We need the front end of a NEMA 17 linear actuator, the piece that bolts to the machine. Measure from the mounting face, rearward positive. The machine has a 22 mm pilot hole and four M3 screws on a 31 mm square; the outline may be 42.3 mm square. M3 tie screws arrive from behind in the same four places, their tips at 4.7 mm.

An 18 mm guide tube with M18 x 0.5 thread enters from the front, from -7 to 0.1 mm. A threaded ring of the same size follows, to 2.4 mm. Then come a 22 mm shim from 2.7 mm and a 22 x 6 mm bearing from 3.7 mm, which may shift 0.6 mm forward. The stator, 42 mm square with corners on 50.2 mm and a 26 mm bore, starts at 8.2 mm. The rotor starts at 10.2 mm and has a radial gap of only 0.05 mm. Coil heads fill an octagon 37.8 mm across flats, down to 2.7 mm, but leave its middle free, 29.4 mm across flats. Thrust is 275 N either way, 315 N peak. 10,000 a year.

The bearing must be concentric with the stator within a fraction of 0.05 mm, while the rest is a box round the coils. So I die-cast it in A380 and machine only the fits. The 22.01 mm bearing seat lies inside a 25.99 mm spigot that enters the stator's bore by 1.3 mm, so one hub centres the rotor. The seat's floor is at 2.1 mm, which gives the shim its 0.6 mm of room.

The pilot is 21.98 mm and stands 7 mm proud, giving the tube's thread its length. A single M18 x 0.5 thread runs through to the seat for tube and ring. A ring-shaped relief, 0.3 mm deep, lets the flange seat on its outer part.

The coil pocket is an octagon 38.2 mm across flats over a 2 mm floor, with 2° of draft. Four corner lugs reach 2 mm over the stator. The M3 holes go right through, so tie screws and mounting screws share them from opposite ends.

The part in CadQuery (millimetres):

```python
"""Front cap."""

from math import cos, radians, tan
import cadquery as cq

FRAME = 42.3
CORNER_D = 54
HOLE_SQUARE = 31
TIE_THREAD = 3
MOUNT_SINK_D = 3.5
PILOT_D, PILOT_L = 21.98, 7  # NEMA 17 pilot, 22 0/-0.05
FACE_RELIEF_D, FACE_RELIEF_BORE, FACE_RELIEF_DEPTH, FACE_RELIEF_R = 28, 23, 0.3, 0.5  # a shallow ring round the pilot
PILOT_FOOT_Z = 0.1  # the pilot is turned to just below the face
FRONT_CAP_L = 8.2
LUG_H, LUG_BORE = 2, 50.6
OUTER_DRAFT, INNER_DRAFT = 1, 2
LEAD_IN = 0.3
POCKET_AF, POCKET_CORNER_R, CAST_R = 38.2, 2, 0.8
FRONT_FLOOR = 2
HUB_D = 27
SPIGOT_D, SPIGOT_L, SPIGOT_RELIEF = 25.99, 1.3, 0.3  # a close fit in the honed bore
SHEET, STATOR_SHEETS = 0.5, 60
POLES = 8
ROTOR_SHEETS = 24
MAGNET_T = 2
STACK_L = STATOR_SHEETS * SHEET
HALF_L = ROTOR_SHEETS * SHEET
ROTOR_L = 2 * HALF_L + MAGNET_T
ROTOR_Z = FRONT_CAP_L + (STACK_L - ROTOR_L) / 2
BEARING_W = 6
SEAT_D = 22.01  # H7, a sliding fit for the outer ring
SEAT_SPARE = 0.5
SHIM_T = 1
SETTING_ROOM = 0.6
FRONT_BEARING_Z = ROTOR_Z - SEAT_SPARE - BEARING_W
SHIM_Z = FRONT_BEARING_Z - SHIM_T
SEAT_FLOOR_Z = SHIM_Z - SETTING_ROOM
TUBE_D = 18
TIE_HOLES = [(sx * HOLE_SQUARE / 2, sy * HOLE_SQUARE / 2) for sx, sy in ((1, 1), (-1, 1), (-1, -1), (1, -1))]


def half_section(*points):
    """The sketch of a round feature, from its (radius, z) corners."""
    return cq.Workplane("XZ").polyline(points).close()


def frame_outline():
    return cq.Sketch().rect(FRAME, FRAME).circle(CORNER_D / 2, mode="i")


def cap_shell(height, floor):
    """The cap as cast: the drafted outside, the octagonal room for the coil heads, and the hub."""
    octagon = (
        cq.Sketch()
        .regularPolygon(POCKET_AF / 2 / cos(radians(180 / POLES)), POLES, 180 / POLES)
        .vertices()
        .fillet(POCKET_CORNER_R)
    )
    hub = half_section((0, floor), (HUB_D / 2, floor),
                       (HUB_D / 2 - height * tan(radians(INNER_DRAFT)), floor + height), (0, floor + height)).revolve()
    room = (
        cq.Workplane("XY", origin=(0, 0, floor))
        .placeSketch(octagon)
        .extrude(height, taper=-INNER_DRAFT)
        .cut(hub)
        .faces("<Z")
        .edges()
        .fillet(CAST_R)
    )
    return cq.Workplane("XY").placeSketch(frame_outline()).extrude(height, taper=OUTER_DRAFT).cut(room)


def stator_seat(length):
    """What is cut away for the stator: it leaves four corner lugs, and a spigot that centres in the stator's bore."""
    spigot, top, inside = SPIGOT_D / 2, length + SPIGOT_L, POCKET_AF / 2 - 1
    return half_section((0, top), (spigot - LEAD_IN, top), (spigot, top - LEAD_IN), (spigot, length - SPIGOT_RELIEF),
                        (inside, length - SPIGOT_RELIEF), (inside, length), (LUG_BORE / 2, length),
                        (LUG_BORE / 2, length + LUG_H), (0, length + LUG_H))


def face_relief(front):
    """The section of the cast ring round the pilot, which lets the flange seat on its outer part."""
    inner, outer = FACE_RELIEF_BORE / 2, FACE_RELIEF_D / 2
    slope = (FACE_RELIEF_DEPTH - front) * tan(radians(OUTER_DRAFT))
    section = (
        cq.Sketch()
        .polygon([(inner - slope, front), (outer + slope, front), (outer, FACE_RELIEF_DEPTH),
                  (inner, FACE_RELIEF_DEPTH), (inner - slope, front)])
        .vertices(">Y")
        .fillet(FACE_RELIEF_R)
    )
    return cq.Workplane("XZ").placeSketch(section)


top, seat, pilot = FRONT_CAP_L + SPIGOT_L, SEAT_D / 2, PILOT_D / 2
cap = (
    cap_shell(FRONT_CAP_L + LUG_H, FRONT_FLOOR)
    .cut(stator_seat(FRONT_CAP_L).revolve())
    .cut(face_relief(-PILOT_L).revolve())
    .cut(cq.Workplane("XY").circle((FACE_RELIEF_BORE + FACE_RELIEF_D) / 4).extrude(PILOT_FOOT_Z))
    .union(half_section((0, -PILOT_L), (pilot - LEAD_IN, -PILOT_L), (pilot, LEAD_IN - PILOT_L),
                        (pilot, PILOT_FOOT_Z), (0, PILOT_FOOT_Z)).revolve())
)
# the thread of tube and bearing ring, and the bearing's seat
cap = cap.cut(
    half_section((0, -PILOT_L), (TUBE_D / 2, -PILOT_L), (TUBE_D / 2, SEAT_FLOOR_Z), (seat, SEAT_FLOOR_Z),
                 (seat, top - LEAD_IN), (seat + LEAD_IN, top), (0, top)).revolve()
)
cap = (
    cap.copyWorkplane(cq.Workplane("XY").workplane(invert=True))
    .pushPoints(TIE_HOLES)
    .cskHole(TIE_THREAD, MOUNT_SINK_D, 90)
)

result = cap
```
